- Purpose: spaces the decks of a robot's base, which hold its electronics and carry its mast. Two posts stand end to end at each of four corners.
- Heights from the chassis plate's top: middle deck's underside at 140 mm, upper deck's underside at 282 mm.
- Chassis plate 8 mm thick, middle deck 2 mm, upper deck 4 mm. Each has a 6.6 mm hole on the post's axis.
- The same piece must serve in both storeys.
- Load on a post: about 230 N down or 110 N up, and 13 N sideways, when the loaded robot is shoved.
- Fitted with hand tools; indoors, with some damp from wet floors.
- Quantity: 2,400 a year.

One piece for both storeys means a male end and a female end. I use 13 mm hexagon bar in free-cutting steel, turned at one end and tapped at the other. The flats take a spanner, so no cross hole or milled flat is needed.

The body is 140 mm long, which is the free height in each storey. The M6 stud is 17 mm long. Through the 8 mm chassis plate it leaves 9 mm for a 7 mm lock nut. Through the 2 mm middle deck it leaves 15 mm, which goes into the 18 mm thread of the post below.

A relief 4.6 mm across and 2 mm long at the root of the stud lets the shoulder seat flat. It is the weakest section. The sideways load pries on it with about 13 N × 140 mm / 6.5 mm = 280 N; with the 110 N up, that makes 390 N / 16.6 mm² = 23 MPa.

Tightening loads the relief far more. 4 N m pulls with about 4 N m / (0.2 × 6 mm) = 3.3 kN, which is 200 MPa, or about 270 MPa with the twist. Drawn bar of this steel yields at about 400 MPa, so the posts and their nuts are tightened to 4 N m and no more: a 13 mm spanner can easily overstrain an M6 stud. The 3.3 kN also keeps the shoulder shut against the 390 N.

Zinc plating keeps the damp off.

CAD program (CadQuery, mm):

```python
"""Post."""

import math
import cadquery as cq

PITCH = {3: 0.5, 4: 0.7, 5: 0.8, 6: 1}
POST_AF = 13
POST_L = 140
POST_STUD = 17
POST_TAP = 18


def tan(degrees):
    return math.tan(math.radians(degrees))


def tapped(d, depth):
    """A blind tapped hole that goes down from z = 0, with its core hole and drill point."""
    core, deep = (d - PITCH[d]) / 2, depth + 3 * PITCH[d]
    return turned([(0, 0), (d / 2, 0), (d / 2, -depth), (core, -depth), (core, -deep), (0, -deep - core / tan(59))])


def turned(profile):
    """A solid of revolution about z from points (radius, z)."""
    return cq.Workplane("XZ").polyline(profile).close().revolve(360, (0, 0), (0, 1))


POST_RELIEF = (4.6, 2)

r, (relief_d, relief_w) = 6 / 2, POST_RELIEF
stud = turned([(0, 0), (relief_d / 2, 0), (relief_d / 2, -relief_w), (r, -relief_w), (r, 0.8 - POST_STUD), (r - 0.8, -POST_STUD), (0, -POST_STUD)])
post = (
    cq.Workplane("XY")
    .polygon(6, POST_AF / math.cos(math.radians(30)))
    .extrude(POST_L)
    .union(stud)
    .cut(tapped(6, POST_TAP).translate((0, 0, POST_L)))
)

result = post
```
